A press cylinder is held in its cast head by a neck with an M60 x 2 thread. One of these nuts clamps the neck from below, against a 74 mm seat, and takes the full 7.4 kN of each stroke; another locks a setting ring above the head. Measured down from the seat, the neck's thread ends at 18 mm when the cylinder is set highest. The recess round the seat is 84 mm across and the lower nut can't be reached from behind. The setting ring is turned with a pin spanner for 6 mm radial holes, and the setter should need no second tool. Oil mist is present. 100 a year.

Available thread limits the height: 14 mm fits inside the 18 mm with full engagement. Taking half the thread's height as loaded, 7,400/(π x 60 x 14 x 0.5) gives about 6 MPa in shear, so strength doesn't ask for more.

The outside is 80 mm, which covers the 74 mm seat and leaves 2 mm in the recess. Six holes, 6 mm across and 5.5 mm deep, take the existing pin spanner. At 60° apart, the next hole comes to the front after each sixth of a turn.

C45 resists wear from repeated tightening better than mild steel. The nut is turned, bored and threaded from thick tube, which wastes less than solid bar, then cross-drilled. Edges have 0.8 mm chamfers. Blackening adds almost no thickness to the thread.

CAD program (FreeCAD, mm):

```python
"""Ring nut."""

from math import cos, radians, sin

import FreeCAD as App
import Part
from FreeCAD import Vector

NECK_D = 60
RING_D = 80
RING_H = 14
SPANNER_D = 6


def turned(profile):
    """A profile of (radius, z) revolved about z."""
    points = [Vector(r, 0, z) for r, z in profile]
    face = Part.Face(Part.makePolygon(points + points[:1]))
    return face.revolve(Vector(0, 0, 0), Vector(0, 0, 1), 360)


def ring(outside, inside, height, edge=0.5):
    """The profile of a ring with broken edges."""
    a, b = inside / 2, outside / 2
    return [(a + edge, 0), (b - edge, 0), (b, edge), (b, height - edge), (b - edge, height), (a + edge, height), (a, height - edge), (a, edge)]


def hole(d, at, way, depth):
    # starts 1 mm outside the surface for a clean cut
    return Part.makeCylinder(d / 2, depth + 1, at - way, way)


def polar(r, degrees, start=(0, 0)):
    return start[0] + r * cos(radians(degrees)), start[1] + r * sin(radians(degrees))


body = turned(ring(RING_D, NECK_D, RING_H, 0.8))
for a in range(-55, 305, 60):  # holes for a pin spanner
    body = body.cut(hole(SPANNER_D, Vector(*polar(RING_D / 2, a), RING_H / 2), Vector(*polar(-1, a), 0), 5.5))

result = body
Part.show(result)
```
